A pop-up socket tower needs a column body, 50,000 a year, that slides through a worktop sleeve of 92.8 mm bore and holds a 240.5 mm stack of black panels, 44.6 mm wide, whose flanges reach 24.6 mm either side of the middle and lie 1.3 to 3.1 mm behind the column's front face. Measured from the column's axis, with the front face 24 mm ahead, sleeve fins reach in to 30.8 mm on both sides, 6.55 to 9.15 mm ahead and behind, to stop it turning; spring shoes press 37 N on each side at 33 mm; and contacts inside reach 27.3 mm behind with their screws, in the middle, and 24.3 mm with the heels of their earth clips, 15 mm out on each side. Both end caps take 2.9 mm tapping screws at 28.3 mm out and 19.3 ahead, and at 27 out and 19 behind; two earth screws enter the lower end at 13 out and 27 behind, and the top takes 100 N sideways, 185 mm above the guides.

Slots, grooves and screw seats all run the full length, so one extruded section in 6063-T6 makes them together; the saw only cuts it to 240.5 mm. The front is open for the panels, and each screw port has a 1.3 mm mouth, so the section has no closed hollow and needs no core in the die.

Walls are 1.2 mm. The panel slots are 2.1 mm wide for 1.8 mm flanges, behind a 45 mm opening. The side grooves run from 6.4 to 9.35 mm and are cut in to 30.55 mm, which leaves the fins 0.15 to 0.25 mm. Between them the sides stay flat for the shoes.

Ports have a 2.3 mm bore, in which the screws cut their own thread. The surface is anodised for wear, but that layer insulates, so the two earth ports and their end faces are plugged and stay bare.

The part in FreeCAD (millimetres):

```python
"""Profile."""

from math import atan2, degrees, sqrt
import FreeCAD as App
import Part
from FreeCAD import Vector

PILOT = 2.3
FIN_TIP = 30.8
PROFILE_L = 240.5
PROFILE_WALL = 1.2
HALF_W, FACE_Y, FACE_HALF, BEVEL_Y, OPENING = 33, -24, 28, -18, 45
BACK_R = 35.5
TRACK_IN, TRACK_OUT, TRACK_X = 6.4, 9.35, FIN_TIP - 0.25  # grooves for the fins
SLOT_X, SLOT_W = 25.2, 2.1  # slots for the panels' flanges
PORTS = [(side * x, y) for side in (1, -1) for x, y in ((28.3, -19.3), (27, 19))]
EARTH_PORTS = [(13, 27), (-13, 27)]  # they also stand behind the heels of the earth clips
UP = Vector(0, 0, 1)


def bar(x, y, width, depth):
    return Part.makeBox(width, depth, PROFILE_L, Vector(x, y, 0))


def is_upright(e):
    return e.BoundBox.ZLength > PROFILE_L / 2


def profile_outline():
    shoulder_y = sqrt(BACK_R**2 - HALF_W**2)
    points = [
        Vector(-HALF_W, shoulder_y, 0),
        Vector(-HALF_W, BEVEL_Y, 0),
        Vector(-FACE_HALF, FACE_Y, 0),
        Vector(FACE_HALF, FACE_Y, 0),
        Vector(HALF_W, BEVEL_Y, 0),
        Vector(HALF_W, shoulder_y, 0),
    ]
    back = Part.Arc(points[-1], Vector(0, BACK_R, 0), points[0]).toShape()
    wire = Part.Wire(Part.makePolygon(points).Edges + [back])
    solid = Part.Face(wire).extrude(UP * PROFILE_L)
    return solid.makeFillet(2, [e for e in solid.Edges if is_upright(e)])


def profile_body():
    slot_y = FACE_Y + PROFILE_WALL
    groove_w, groove_h = HALF_W + 1 - TRACK_X, TRACK_OUT - TRACK_IN
    grooves = [
        bar(x, y, groove_w, groove_h)
        for x in (TRACK_X, -HALF_W - 1)
        for y in (TRACK_IN, -TRACK_OUT)
    ]
    outline = profile_outline().cut(grooves)
    bottom = min(outline.Faces, key=lambda f: f.CenterOfMass.z)
    cavity = Part.Face(bottom.OuterWire.makeOffset2D(-PROFILE_WALL)).extrude(UP * PROFILE_L)
    band = bar(-FACE_HALF - 1, slot_y, 2 * FACE_HALF + 2, SLOT_W + PROFILE_WALL)
    bosses = [
        Part.makeCylinder(PILOT / 2 + PROFILE_WALL, PROFILE_L, Vector(x, y, 0))
        for x, y in PORTS + EARTH_PORTS
    ]
    ribs = [bar(x - PROFILE_WALL / 2, y, PROFILE_WALL, BACK_R) for x, y in EARTH_PORTS]
    body = outline.cut(cavity).multiFuse([band] + bosses + ribs)

    pilots = [
        Part.makeCylinder(PILOT / 2, PROFILE_L, Vector(x, y, 0)) for x, y in PORTS + EARTH_PORTS
    ]
    body = body.cut(pilots)
    mouths = [(x, y, degrees(atan2(-y, -x)) if y > 0 else 90 + x) for x, y in PORTS]
    mouths += [(x, y, degrees(atan2(0, -x))) for x, y in EARTH_PORTS]
    for x, y, mouth in mouths:
        cutter = bar(0, -1.3 / 2, 3, 1.3)
        cutter.rotate(Vector(0, 0, 0), UP, mouth)
        cutter.translate(Vector(x, y, 0))
        body = body.cut(cutter)

    slot = bar(-SLOT_X, slot_y, 2 * SLOT_X, SLOT_W)
    opening = bar(-OPENING / 2, slot_y - 5, OPENING, 10)
    return body.cut(slot).cut(opening).common(outline).removeSplitter()


def is_track(e):
    c = e.CenterOfMass
    return round(abs(c.y), 2) in (TRACK_IN, TRACK_OUT) and abs(c.x) > TRACK_X - 0.1


def is_lip(e):
    return round(abs(e.CenterOfMass.x), 2) == OPENING / 2


body = profile_body()
result = body.makeFillet(
    0.4, [e for e in body.Edges if is_upright(e) and (is_track(e) or is_lip(e))]
)
Part.show(result)
```
